The fixed gear of a planetary stage also joins the gearbox's front plate to its motor plate. Take the motor plate's face as zero; the front plate's face lies at 14 mm.

- Both plates have round pilots of 30.96 mm, 1.1 long at the motor end and 1.5 at the front.
- Three planets, 18 teeth of module 0.5 at 20 degrees, run at 1.9 to 7.9 with their axes at 9 mm radius.
- Their carrier's disc, 25.4 mm across, fills 8 to 12 and goes in from the front.
- A loose washer, 30.4 × 0.5 mm, lies on the motor plate's pilot and must not travel forward past 1.7.
- Four M3 screws pass through on a 38 mm circle, at 22.5 degrees and every 90 from there. A 3 mm dowel passes at -22.5 degrees.

The cover leaves 45 mm of diameter. The reaction is 1.2 N m, reversing. Quantity: 1,500 a year.

Planets of 18 teeth at 9 mm radius need a ring of 54 teeth. It sits in a turned 42CrMo4 body, 44 mm across and 14 long, that doubles as the spacer between the plates.

Concentricity matters most, so both 31 mm pilot bores and the tooth tips are bored in one chucking. The tooth roots reach 28.25 mm, less than the pilots, so a broach can pass straight through.

The toothed band runs from 1.7 to 8.5 mm. It covers the planets where they run, and its rear face is the washer's stop. The tips are bored to 26.2 mm, which lets the carrier's disc overlap the teeth with 0.4 mm all round.

The four screw holes are 3.4 mm and leave 1.3 mm of wall outside. The dowel hole is 3.3 mm: it only clocks the ring, and a closer fit would fight the pilots.

The part in CadQuery (millimetres):

```python
"""Ring gear."""

import math
import cadquery as cq

M3_CLEAR = 3.4
EDGE = 0.3  # lead-in and broken edge
PILOT_D = 31
STACK_R = 19
STACK_TURN = 22.5
DOWEL_CLEAR = 3.3
MODULE, PRESSURE_ANGLE, BACKLASH = 0.5, 20, 0.03
RING_TEETH = 54
RING_GEAR_D, RING_GEAR_L, RING_TIP_D, RING_TEETH_W, RING_SEAT = 44, 14, 26.2, 6.8, 1.7


def tan(degrees):
    return math.tan(math.radians(degrees))


def polar(radius, degrees):
    return radius * math.cos(math.radians(degrees)), radius * math.sin(math.radians(degrees))


STACK_HOLES = [polar(STACK_R, STACK_TURN + 90 * k) for k in range(4)]
DOWEL_XY = polar(STACK_R, -STACK_TURN)
RING_GEAR = [
    (RING_GEAR_D / 2, 0),
    (RING_GEAR_D / 2, RING_GEAR_L),
    (PILOT_D / 2, RING_GEAR_L),
    (PILOT_D / 2, RING_SEAT + RING_TEETH_W),
    (RING_TIP_D / 2, RING_SEAT + RING_TEETH_W),
    (RING_TIP_D / 2, RING_SEAT),
    (PILOT_D / 2, RING_SEAT),
    (PILOT_D / 2, 0),
]


def flank(teeth, radius, thicker):
    """Half the angle that an involute tooth spans at that radius."""
    pitch = MODULE * teeth / 2
    base = pitch * math.cos(math.radians(PRESSURE_ANGLE))
    roll = math.acos(min(base / radius, 1))
    involute = tan(PRESSURE_ANGLE) - math.radians(PRESSURE_ANGLE) - math.tan(roll) + roll
    return math.degrees((math.pi * MODULE / 2 + thicker) / (2 * pitch) + involute)


def toothed(teeth, low, high, thicker):
    """An involute outline between two radii, with a tooth on +x."""
    radii = [low + (high - low) * part for part in (0, 0.08, 0.25, 0.55, 1)]
    step = 360 / teeth
    foot = flank(teeth, low, thicker)
    outline = cq.Workplane("XY").moveTo(*polar(low, -foot))
    for k in range(teeth):
        turn = k * step
        rising = [polar(r, turn - flank(teeth, r, thicker)) for r in radii]
        falling = [polar(r, turn + flank(teeth, r, thicker)) for r in reversed(radii)]
        outline = (
            outline.spline(rising[1:], includeCurrent=True)
            .threePointArc(polar(high, turn), falling[0])
            .spline(falling[1:], includeCurrent=True)
            .threePointArc(polar(low, turn + step / 2), polar(low, turn + step - foot))
        )
    return outline.close()


ring = (
    cq.Workplane("XZ")
    .polyline(RING_GEAR)
    .close()
    .revolve(360, (0, 0, 0), (0, 1, 0))
    .faces("<Z or >Z")
    .edges()
    .chamfer(EDGE)
)

gaps = toothed(
    RING_TEETH, RING_TIP_D / 2 - 0.05, MODULE * (RING_TEETH / 2 + 1.25), BACKLASH
).extrude(RING_GEAR_L)

result = (
    ring.cut(gaps)
    .faces(">Z")
    .workplane(origin=(0, 0, 0))
    .pushPoints(STACK_HOLES)
    .hole(M3_CLEAR)
    .pushPoints([DOWEL_XY])
    .hole(DOWEL_CLEAR)
)
```
